A thruster looks out through a window in a spacecraft's drum and fires along the skin. The skin right round the window needs a cover, up to the solar cells.

- Datum: the window's centre, on the drum's outer surface, 683.5 mm radius.
- Window in the skin: 112 mm wide, 168 mm high, corners 8 mm.
- Thruster mount: 106 x 160 mm, stands out through the window and must stay clear.
- Two M4 button-head screws, 97 mm above and below the datum, pass through cover and skin.
- The cover is glued to the skin.
- Solar cells leave a bare field 126 mm wide, from 113 mm below the datum to 117 mm above it. The cells' solder tabs may lie over the cover's upper and lower edges, so it must be thin. The tabs are live, and 0.1 mm is left under them for insulating film.
- It carries no load beyond the screws' clamping.
- Two a year.

The cover has to be thin enough for solder tabs to cross it, yet survive next to a thruster. Sheet metal does both: aluminium 5052-H32, 0.46 mm, laser-cut flat and rolled to the drum's 683.5 mm radius. Rolled to shape, it lies on the skin without straining its bond. Bare metal would short a live tab, so insulating film goes over the upper and lower edges before the tabs are laid across them.

Outside it measures 122 x 218 mm, which leaves 2 mm to the cells on each side. The opening repeats the skin's own, 112 x 168 mm with 8 mm corners, so the thruster mount keeps its 3 mm at the sides and 4 mm above and below.

That makes the side strips only 5 mm wide. They are floppy until bonded, so the piece must be handled by its ends. The ends are 25 mm wide and hold the two 4.5 mm screw holes near their middles, with about 10 mm of sheet on either side of each.

The part in OpenSCAD (millimetres):

```openscad
// Window frame. The origin is on the drum's axis, level with its lower rim; x points outward through the window and z up.
// The brief's datum, the window's centre, lies at (683.5, 0, 630).

$fn = 96;

SKIN_R = 683.5;
WINDOW_Z = 630;
WINDOW = [112, 168];
WINDOW_FRAME = [122, 218];
FOIL_T = 0.46;
WINDOW_SCREW = 97;
CLEAR = 4.5;  // M4

function arc_of(width) = width / SKIN_R * 180 / PI;

// z outward, x along the circumference, y up.
module facing(r, z) {
    translate([r, 0, z]) rotate([90, 0, 90]) children();
}

module pair(pitch) {
    for (y = [-pitch / 2, pitch / 2]) translate([0, y, 0]) children();
}

module hole(d, depth) {
    translate([0, 0, -depth]) cylinder(d = d, h = depth + 1);
}

// A rolled sheet of inner radius r, centred on +x.
module curved(r, t, height, arc, start = 0) {
    rotate([0, 0, -arc / 2])
        rotate_extrude(angle = arc, $fn = 1440)
            translate([r, start]) square([t, height]);
}

module window(size, corner, depth = 40) {
    linear_extrude(height = depth, center = true)
        offset(r = corner)
            square([size[0] - 2 * corner, size[1] - 2 * corner], center = true);
}

difference() {
    curved(SKIN_R, FOIL_T, WINDOW_FRAME[1], arc_of(WINDOW_FRAME[0]), WINDOW_Z - WINDOW_FRAME[1] / 2);
    facing(SKIN_R, WINDOW_Z) {
        window(WINDOW, 8);
        pair(2 * WINDOW_SCREW) hole(CLEAR, 1);
    }
}
```
